- Central driving gear of the last stage of a planetary servo gearmotor; the stage ratio is 7 and its standing ring has 72 teeth.
- Meshes with three planets: 30 teeth, module 1.25, 20 degrees, shifted in by half a module, centres 26.25 mm from the axis. Backlash 0.04 mm in each mesh.
- Datum: the floor of the planet cage. The planets lie from 0.6 to 26.4 mm behind it. The gear enters through a 20 mm hole, 34 mm long, in that cage.
- Driven by a steel hub of 25 mm outside diameter, whose face is 46 mm behind the datum. The hub can be broached blind to any profile up to 17 mm across; its floor is at 64 mm and stops the gear.
- The drive must have no play.
- Peak torque 51.6 N m, both ways; up to 643 rpm, in oil.
- Yearly need: 2,000.

A ratio of 7 with a 72-tooth ring fixes 12 teeth. They are shifted out by half a module, as 12 plain teeth would be undercut. The tips measure 18.5 mm and pass the 20 mm hole.

The same teeth run on to the rear as a spline, with their tips turned down to 16.75 mm. Gear and spline are hobbed in one chucking, so they share one axis, and the spline presses into the hub without play. Its last 3 mm are a slim cone that leads it in.

Between them an 18 mm neck of 12.9 mm diameter lies just below the tooth roots, with 2.5 mm radii at its ends. Shear there is 16 x 51,600 / (π x 12.9³) = 122 MPa.

Each mesh carries 51.6 / (3 x 0.0075) = 2,290 N on small flanks, so the steel is 16MnCr5, case-hardened. The spline tips are ground afterwards, because they centre the gear. Total length is 63.5 mm.

At 43 N m the gear winds up by about 0.013 mm along its face, which crowds the load toward the driven end. Both flanks are therefore eased by 0.013 mm toward that end, which evens out the load, and the gear's drawing must call for it. The hob does this by cutting 0.013 / tan 20° = 0.036 mm deeper there; the spline's flanks stay straight, as they must grip. The relief is too fine to draw, so the program only gives its size.

The part in CadQuery (millimetres):

```python
"""Output sun; z = 0 is its front face, 0.5 behind the floor of the planet cage, and z points to the rear."""

import math
import cadquery as cq

LEAD_IN = 0.5  # usual chamfer
SUN_TEETH = 12
PRESSURE_ANGLE, SHIFT = 20, 0.5  # the sun is shifted out by so many modules
SUN_TIP, SPLINE_TIP, DEDENDUM = 0.9, 0.2, 1.25  # in modules; the sun keeps a wide land
WASHER_T, WASHER_RECESS = 1, 0.5
SPLINE_RELIEF = 3

MODULE, BACKLASH, NECK_R = 1.25, 0.04, 2.5
WINDOW_X, WINDOW = 69, 27
CARRIER_X = 135
CARRIER_HUB_L = 20
OUT_SPLINE_L = 15
SUN_GAP = WASHER_T - WASHER_RECESS  # between a sun and the floor of its cage
OUT_SUN_X = WINDOW_X + SUN_GAP
OUT_SUN_L = CARRIER_X - CARRIER_HUB_L + OUT_SPLINE_L + SPLINE_RELIEF - OUT_SUN_X

sun_d, spline_d = (MODULE * (SUN_TEETH + 2 * (SHIFT + tip)) for tip in (SUN_TIP, SPLINE_TIP))  # the spline is the sun's teeth with their tips turned down
neck_d = MODULE * (SUN_TEETH + 2 * (SHIFT - DEDENDUM)) - 0.2


def tan(degrees):
    return math.tan(math.radians(degrees))


def polar(r, degrees):
    return r * math.cos(math.radians(degrees)), r * math.sin(math.radians(degrees))


def flank(module, teeth, thinner, shift, tip, root):
    """One flank of a tooth that points along x, from root to tip, as (radius, degrees); its last five points lie on the involute."""
    pitch_r = module * teeth / 2
    base_r = pitch_r * math.cos(math.radians(PRESSURE_ANGLE))
    roll = lambda r: math.sqrt(max((r / base_r) ** 2 - 1, 0))
    involute = lambda r: roll(r) - math.atan(roll(r))
    thick = module * (math.pi / 2 + 2 * shift * tan(PRESSURE_ANGLE)) - thinner
    half = lambda r: math.degrees(thick / 2 / pitch_r + involute(pitch_r) - involute(r))
    low, high = pitch_r + (shift - root) * module, pitch_r + (shift + tip) * module
    radii = [base_r * math.hypot(1, roll(low) + (roll(high) - roll(low)) * share) for share in (0, 0.35, 0.6, 0.8, 1)]
    return [(r, half(r)) for r in [low] * (low < base_r) + radii]


def gear_outline(module, teeth, thinner, shift, tip=1.0, root=DEDENDUM):
    side, step = flank(module, teeth, thinner, shift, tip, root), 360 / teeth
    outline = cq.Workplane("XY").moveTo(*polar(side[0][0], -side[0][1]))
    for k in range(teeth):
        rising, falling = ([polar(r, k * step + way * a) for r, a in side] for way in (-1, 1))
        if len(side) > 5:
            outline = outline.lineTo(*rising[1])
        outline = (
            outline.threePointArc(rising[-4], rising[-3])
            .threePointArc(rising[-2], rising[-1])
            .threePointArc(polar(side[-1][0], k * step), falling[-1])
            .threePointArc(falling[-2], falling[-3])
            .threePointArc(falling[-4], falling[-5])
        )
        if len(side) > 5:
            outline = outline.lineTo(*falling[0])
        outline = outline.threePointArc(polar(side[0][0], (k + 0.5) * step), polar(side[0][0], (k + 1) * step - side[0][1]))
    return outline.close()


length = OUT_SUN_L

# where the neck between gear and spline begins and ends
z0, z1 = WINDOW - SUN_GAP, length - OUT_SPLINE_L - SPLINE_RELIEF - 1

# a slim cone leads the hard spline into its hub; it ends in the chip room, where it carries nothing
blank = (
    cq.Workplane("XZ")
    .polyline([
        (0, 0),
        (sun_d / 2 - LEAD_IN, 0),
        (sun_d / 2, LEAD_IN),
        (sun_d / 2, z0),
        (spline_d / 2, z0),
        (spline_d / 2, length - SPLINE_RELIEF),
        (spline_d / 2 - LEAD_IN, length),
        (0, length),
    ])
    .close()
    .revolve(360, (0, 0, 0), (0, 1, 0))
)

neck_section = (
    cq.Sketch()
    .push([((neck_d + sun_d) / 2, (z0 + z1) / 2)])
    .rect(sun_d, z1 - z0)
    .reset()
    .vertices()
    .fillet(NECK_R)
)
neck = cq.Workplane("XZ").placeSketch(neck_section).revolve(360, (0, 0, 0), (0, 1, 0))

# its lead relief is too fine to draw
teeth = gear_outline(MODULE, SUN_TEETH, BACKLASH / 2, SHIFT).extrude(length)

result = blank.cut(neck).intersect(teeth)
```
